- Needed: 200,000 a year, one on the servo that tilts a drone's camera.
- Datum: the servo's case face, on its output axis.
- The output is 3 mm across with a flat 1.1 mm from its centre. It ends 3.65 mm from the face and is tapped by a 1.4 x 4 screw from outside.
- It drives a PA6 sector with a pitch of 52 teeth, module 0.5, 20° pressure angle, on 21.5 mm centres. The sector's teeth lie 2.85 to 4.35 mm from the face.
- Backlash 0.12 mm, shared by both gears.
- With the camera level, the output's flat faces straight back. The sector's axis then lies forward of the output's and 15° up, and one of its teeth points at the output's axis.
- Closer to the case than 2.8 mm the camera head passes: keep within 8 mm of the axis there.
- Turns through 174°, back and forth. The servo's clutch slips at 30 mN m.
- No grease; dry rooms.

With no grease, acetal against PA6 is a good pair: it slides easily and differs from its mate. Moulding gives teeth, hub and key in one shot.

The centres leave 43 - 26 = 17 mm of pitch diameter, so 34 teeth. At 30 mN m the tooth force is 30/8.5 = 3.5 N, about 13 MPa at the root of a tooth 1.5 mm wide.

The toothed disc lies in the sector's plane. A slim hub, 4.6 mm across, runs back toward the servo and stops 0.4 mm short of its case, well inside the room beside the head. Its bore is 3.25 mm deep with a matching flat. The flat carries 30/0.68 = 44 N over 3.3 mm², about 13 MPa on average. A 0.7 mm floor closes the bore, and the screw clamps it against the output's end.

Between hub and rim the web is 0.8 mm thick with six 3.6 mm holes, to keep the moulding thin and light.

The model, in CadQuery:

```python
"""Tilt pinion. Keyed on the servo's output and held by its centre screw.

z = 0 is the outer face, 4.35 mm from the servo's case, and +z points to the case.
With the camera level, +x points to the drone's rear and +y up.
GEAR_X and SERVO_X are places across the drone, from its middle.
"""

import math
import cadquery as cq

MODULE = 0.5
PINION_TEETH = 34
BACKLASH = 0.12
GEAR_X = -11.35
GEAR_T = 1.5
GEAR_WEB = 0.8
GEAR_RIM = 1.5
MESH_ANGLE = -15
SERVO_X = (-7, 8)
SPLINE_D = 3
SPLINE_FLAT = 1.1
PINION_WEB = 0.7
SMALL_SCREW = (1.4, 4)


def polar(r, angle):
    return r * math.cos(math.radians(angle)), r * math.sin(math.radians(angle))


def gear_outline(teeth, phase):
    """A closed outline of involute teeth, 20 degrees pressure angle; tooth 0 points to phase."""
    pitch = MODULE * teeth / 2
    base, tip, root = pitch * math.cos(math.radians(20)), pitch + MODULE, pitch - 1.25 * MODULE

    def involute(r):
        a = math.acos(min(base / r, 1))
        return math.tan(a) - a

    def half(r):
        return math.degrees((math.pi * MODULE - BACKLASH) / (4 * pitch) + involute(pitch) - involute(r))

    def at(k, r, side):
        return polar(r, phase + k * 360 / teeth + side * half(r))

    outline = cq.Workplane("XY").moveTo(*at(-1, root, 1))
    for k in range(teeth):
        outline = (
            outline.lineTo(*at(k, root, -1))
            .threePointArc(at(k, pitch, -1), at(k, tip, -1))
            .lineTo(*at(k, tip, 1))
            .threePointArc(at(k, pitch, 1), at(k, root, 1))
        )
    return outline.close()


pinion = (
    gear_outline(PINION_TEETH, MESH_ANGLE + 180 + 180 / PINION_TEETH)
    .extrude(GEAR_T)
)
holes = cq.Workplane("XY").polarArray(4.9, 30, 360, 6).circle(1.8).extrude(GEAR_T)
recess = (
    cq.Workplane("XY", origin=(0, 0, GEAR_WEB))
    .circle(MODULE * PINION_TEETH / 2 - GEAR_RIM)
    .extrude(GEAR_T)
)
hub = (
    cq.Workplane("XY", origin=(0, 0, GEAR_WEB))
    .circle(SPLINE_D / 2 + 0.8)
    .extrude(SERVO_X[0] - 0.4 - GEAR_X - GEAR_WEB)
)
screw_hole = cq.Workplane("XY").circle(SMALL_SCREW[0] / 2 + 0.1).extrude(PINION_WEB)

flat_y = math.sqrt((SPLINE_D / 2) ** 2 - SPLINE_FLAT**2)
socket = (
    cq.Workplane("XY", origin=(0, 0, PINION_WEB))
    .moveTo(SPLINE_FLAT, flat_y)
    .threePointArc((-SPLINE_D / 2, 0), (SPLINE_FLAT, -flat_y))
    .close()
    .extrude(6)
)

result = pinion.cut(holes).cut(recess).union(hub).cut(screw_hole).cut(socket)
```
